Water 1.2 m deep pushes a garden pool's wall against this post with 8.1 kN, centred 0.4 m above the ground and growing toward the bottom. The post fits on a steel tube, 50 mm wide, that stands from 4 to 79 mm outside the wall line and ends 722 mm above the ground, with 7 mm cross holes on its axis at 60, 370 and 680 mm and a weld that reaches 1 mm above the ground. The wall lies on the post's inner side and turns by up to 14° at each edge; round its foot a track plate leaves an opening 78 mm wide up to 60 mm out, narrowing to 60 mm at 85 mm, and at 1,250 mm its top steadies a plastic column by a notch 60 mm wide and 84 mm deep. It stands in wet ground air all year, and 18,000 are needed.

The tube already carries the large moment near the ground, so the post only has to gather the wall's load and reach higher. A channel does that: its web lies flat against the wall, its rounded corners let the sheet turn, and its legs embrace the tube. I roll-form it from 2.66 mm galvanised steel, 56.7 mm wide and 80.4 mm deep.

It has 0.7 mm play on the tube, so it slides on by hand, and three M6 bolts draw the legs in. Under load the web lands on the tube before the bolts have used up the 1 mm of play in their holes.

Above the tube the channel stands alone. There 0.48 m of water gives 9.81 × 1.143 × 0.48³ / 6 = 0.21 kN·m, or about 27 MPa at the legs' tips. The post starts 2 mm above the ground, clear of the weld, and is 1,270 mm long, so that its top passes the notch.

The part in CadQuery (millimetres):

```python
"""Post sleeve, lying down: x runs up the post from its foot, 2 mm above the ground, and z outward from the web's face at the wall."""

import cadquery as cq

TUBE_W = 50
TUBE_H = 75
SLEEVE_T, SLEEVE_R, SLEEVE_PLAY = 2.66, 3, 0.7  # a sleeve slides on freely, and its bolts spring its legs onto the tube
SLEEVE_W, SLEEVE_H = (size + 2 * (SLEEVE_PLAY + SLEEVE_T) for size in (TUBE_W, TUBE_H))
POST_L, POST_Z = 1270, 2  # the post's sleeve starts above the weld
BOLT_HOLE = 7
POST_BOLTS = [60, 370, 680]
LIP = SLEEVE_H - SLEEVE_T / 2

inside = (
    cq.Workplane("XY", origin=(0, 0, SLEEVE_T))
    .box(POST_L, SLEEVE_W - 2 * SLEEVE_T, LIP, centered=(False, True, False))
    .edges("|X and <Z")
    .fillet(SLEEVE_R)
)
bolt_holes = (
    cq.Workplane("XZ")
    .pushPoints([(z - POST_Z, SLEEVE_H / 2) for z in POST_BOLTS])
    .circle(BOLT_HOLE / 2)
    .extrude(SLEEVE_W, both=True)
)
post = (
    cq.Workplane("XY")
    .box(POST_L, SLEEVE_W, LIP, centered=(False, True, False))
    .edges("|X and <Z")
    .fillet(SLEEVE_R + SLEEVE_T)
    .cut(inside)
    .cut(bolt_holes)
)

result = post
```
